I need the hollow pivot on one side of a robot's wrist. Datum is the face where it meets the wrist body, z pointing outward. Its spigot enters a 36 bore, no further than z = −10, where a gear's shim begins. Four M3 screws on a 45 circle hold it, put in from outside.

It carries the inner ring of a thin ball bearing, 55 x 72 x 9, from z = 5 to 14. The outer ring is fixed in the fork. A drive shaft runs through the middle at up to 6000 rpm in two bearings 8 x 19 x 6, whose outer rings are bonded in at z = −10 to −4 and 11 to 17. Between them the shaft has a collar 10.5 across. A belt pulley turns beyond z = 26. The load is the wrist with a 7 kg tool. Greased, indoors, twelve a year.

Everything on this piece is round and shares one axis, so it's turned from C45 bar in two set-ups and then drilled in a jig. Steel keeps the thin walls stiff and holds a press fit under the bearing.

The spigot is 35.96 across and 10 long. Next to it the journal is 55.008, a light press for the inner ring. It ends in a shoulder 59 across, 2 mm high, which stops the ring at z = 14 without touching the outer one.

The screws pass lengthwise through the wall. On a 45 circle their 3.4 mm holes leave 3.3 mm of steel under the journal. The heads sit on the end face at z = 17, well clear of the pulley.

Inside there's a 19.03 seat at each end, with 0.03 for retaining compound, and a 16 mm bore between them. That clears the shaft's collar and gives the inner seat a shoulder at z = −4 for its ring. The outer seat's shoulder is at z = 10.8, 0.2 mm short of its ring: that ring is bonded where the shaft's collar puts it, not pushed home, so the two bearings aren't forced against each other.

CAD program (OpenSCAD, mm):

```openscad
// Wrist trunnion.

$fn = 180;

eps = 0.01;

// Points on a bolt circle.
function ring(circle, count, start = 0) = [
    for (k = [0 : count - 1])
        let (a = start + k * 360 / count)
        circle / 2 * [cos(a), sin(a)]
];

function reversed(points) = [for (i = [len(points) - 1 : -1 : 0]) points[i]];

CLEAR_M3 = 3.4;
JOURNAL = 0.004;  // added to the radius under a bearing: k5
BOND = 0.03;  // added to a seat for retaining compound
TRUNNION_SCREWS = ring(45, 4, 45);
CROSS_BEARING = [8, 19, 6];
TRUNNION_OUTSIDE = [
    [17.5, -10], [17.98, -9.5], [17.98, 0], [27, 0],
    [27.5 + JOURNAL, 0.5], [27.5 + JOURNAL, 14], [29.5, 14], [29.5, 17]
];  // journal of a 6811
CROSS_SEAT = (CROSS_BEARING[1] + BOND) / 2;
TRUNNION_INSIDE = [
    [10, -10], [CROSS_SEAT, -9.5], [CROSS_SEAT, -4], [8, -4],
    [8, 10.8], [CROSS_SEAT, 10.8], [CROSS_SEAT, 16.5], [10, 17]
];  // seats of two 698
TRUNNION_TOP = TRUNNION_OUTSIDE[len(TRUNNION_OUTSIDE) - 1][1];

// Revolves [radius, height] points about the z axis.
module turned(points) {
    rotate_extrude()
        polygon(points);
}

// Through holes from z = 0 up to the given height.
module holes(points, d, height) {
    for (p = points)
        translate([p[0], p[1], -eps])
            cylinder(d = d, h = height + 2 * eps);
}

difference() {
    turned(concat(TRUNNION_OUTSIDE, reversed(TRUNNION_INSIDE)));
    holes(TRUNNION_SCREWS, CLEAR_M3, TRUNNION_TOP);
}
```
